A small catch in the bar of a miter gauge gives the swinging head its fixed angles. Thrown towards the head, it blocks one of three stop screws; thrown back, it lets them pass.

Datum: the axis of its 3 mm pivot pin, which lies across the bar, 4.6 mm below the bar's top.

- It stands in a slot 3.7 mm wide, together with a wave washer 0.5 mm thick. The slot's ends hold it at a slope of 40 degrees when thrown in.
- The screw tips, 3.6 mm wide, meet its flat side 16 mm towards the head and 11.6 mm above the pin. They should bear fully on it.
- The head's rim is 22 mm from the pin, its top 16.6 mm above it. A fingertip must find the catch above the head when it is thrown in.
- Side load from a screw: 80 N.
- Dust and damp. 200 a year.

The catch is flat, so it is laser cut from 3 mm mild steel and blackened. The 3.2 mm eye is drilled to size afterwards, for a free turn on the pin. In the 3.7 mm slot, 3 mm of steel leaves 0.7 mm for the washer.

The arm is 18 mm from eye to tip centre. At 40 degrees the tip is 18 x sin 40 = 11.6 mm above the pin, level with the screws. Its 8 mm width with a round end just covers the screw tip and still clears the head's rim by about 4 mm.

The bare arm would end 15.6 mm above the pin, under the head's top. A 4 mm ear on its upper side brings it to 18.6 mm, 2 mm above the head, where a finger can lift it. A 4 mm fillet joins ear and arm.

Along the arm, the screw presses 12.6 mm beyond the slot's mouth: 80 x 12.6 / 12 = 84 MPa in bending, little more than a third of the yield stress.

The model, in OpenSCAD:

```openscad
// Flip stop. Its ear stands above the head when it is thrown in.
//
// Drawn lying flat: the pin's axis is Z, the arm runs along +X, and -Y is its upper side when thrown in.

$fn = 96;

FLIP_L = 18;
FLIP_W = 8;
FLIP_T = 3;
FLIP_EAR = 4;
FLIP_EYE = 3.2;

eps = 0.01;

// the fillet between the arm and the round end of the ear has radius FLIP_EAR
r = FLIP_W / 2;
reach = r + FLIP_EAR;
dx = sqrt(reach^2 - r^2);
ear_angle = asin(r / reach);

// points of an arc from angle a0 up to, but without, its end at a1
function arc(centre, radius, a0, a1) =
    let (n = ceil($fn * abs(a1 - a0) / 360))
    [for (i = [0 : n - 1])
        let (a = a0 + (a1 - a0) * i / n)
        centre + radius * [cos(a), sin(a)]];

module outline() {
    polygon(concat(
        arc([FLIP_L - dx, -reach], FLIP_EAR, 90, ear_angle),
        arc([FLIP_L, -FLIP_EAR], r, 180 + ear_angle, 360),
        [[FLIP_L + r, -FLIP_EAR]],
        arc([FLIP_L, 0], r, 0, 90),
        [[FLIP_L, r]],
        arc([0, 0], r, 90, 270),
        [[0, -r]]
    ));
}

difference() {
    linear_extrude(FLIP_T)
        outline();
    translate([0, 0, -eps])
        cylinder(d = FLIP_EYE, h = FLIP_T + 2 * eps);
}
```
